To steer a tracked machine, a hydraulic piston outside the gear case moves a fork inside it. The rail joins the two. Distances run inward from the case's outer face, where the piston meets the rail at rest.

1. The guide in the iron case is a 40 mm bore, from 0 to 80 mm.
2. The fork is 20 mm thick, at 112.5 to 132.5 mm, with an eye of 40.24 mm.
3. The piston is hollow. An M10 screw through it enters the rail's end by 20 mm.
4. The rail moves outward 10 mm, and 14 mm when the brake is worn.
5. The force is up to 5.9 kN. The fork takes it up 96 mm off the rail's axis.
6. Oil collects in the pocket under the piston and must get back to the case.
7. Make 400 a year.

The offset fork decides the diameter. Its moment is 5.9 kN × 96 mm = 566 N m, and a 40 mm bar takes that with 566,000 / 6,280 = 90 MPa. A 30 mm bar would bend three times as far and tilt the fork.

The rail is turned from 42CrMo4 to 39.95 mm, which slides in the 40 mm bore. It is 138 mm long and passes the fork by 5.5 mm, leaving a ledge for the weld. The steel is preheated before welding.

The outer end is tapped M10, 26 mm deep, for the piston's screw.

A groove 8 mm wide and 4 mm deep is milled from the outer end to 100 mm inward. With the rail 14 mm out it still opens 6 mm beyond the guide, so the pocket always drains. It stops 12.5 mm short of the fork, so the section at the weld stays whole.

CAD program (FreeCAD, mm):

```python
"""Steering rail. Its z runs outward, with the case's outer face at z = 150, so a distance in the brief is 150 - z; its underside faces +x."""

import FreeCAD as App
import Part
from FreeCAD import Vector

SLIP = 0.05  # a sliding shaft under its bore
LEAD_IN = 0.8
KEY_8 = (8, 7, 4)
END_TAP, END_TAP_DEPTH = 10, 26  # in the end of a shaft
STEER_RAIL_D = 40
X_STEER_RAIL = 12
OIL_WAY, X_OIL_WAY = KEY_8, 50  # a groove along the rail's underside joins the pocket under its cylinder to the case
X_PAD = 150


def shaft_keyway(d, key, length, middle):
    x, r = d / 2 - key[2], key[0] / 2
    low, high = middle - length / 2, middle + length / 2
    a, b = Vector(x, -r, low + r), Vector(x, r, low + r)
    c, e = Vector(x, r, high - r), Vector(x, -r, high - r)
    outline = Part.Wire([
        Part.Arc(a, Vector(x, 0, low), b).toShape(),
        Part.LineSegment(b, c).toShape(),
        Part.Arc(c, Vector(x, 0, high), e).toShape(),
        Part.LineSegment(e, a).toShape(),
    ])
    return Part.Face(outline).extrude(Vector(key[1], 0, 0))


OIL_WAY_L = X_PAD + OIL_WAY[0] - X_OIL_WAY  # it runs out at the rail's end

bar = Part.makeCylinder((STEER_RAIL_D - SLIP) / 2, X_PAD - X_STEER_RAIL, Vector(0, 0, X_STEER_RAIL))
tap_floor = X_PAD - END_TAP_DEPTH
bar = bar.cut(Part.makeCylinder(END_TAP / 2, END_TAP_DEPTH, Vector(0, 0, tap_floor)))

# both ends of the rail and the mouth of the tapped hole
rims = [e for e in bar.Edges if isinstance(e.Curve, Part.Circle) and abs(e.CenterOfMass.z - tap_floor) > 1]
bar = bar.makeChamfer(LEAD_IN, rims)

bar = bar.cut(shaft_keyway(STEER_RAIL_D, OIL_WAY, OIL_WAY_L, X_OIL_WAY + OIL_WAY_L / 2))

result = bar
Part.show(result)
```
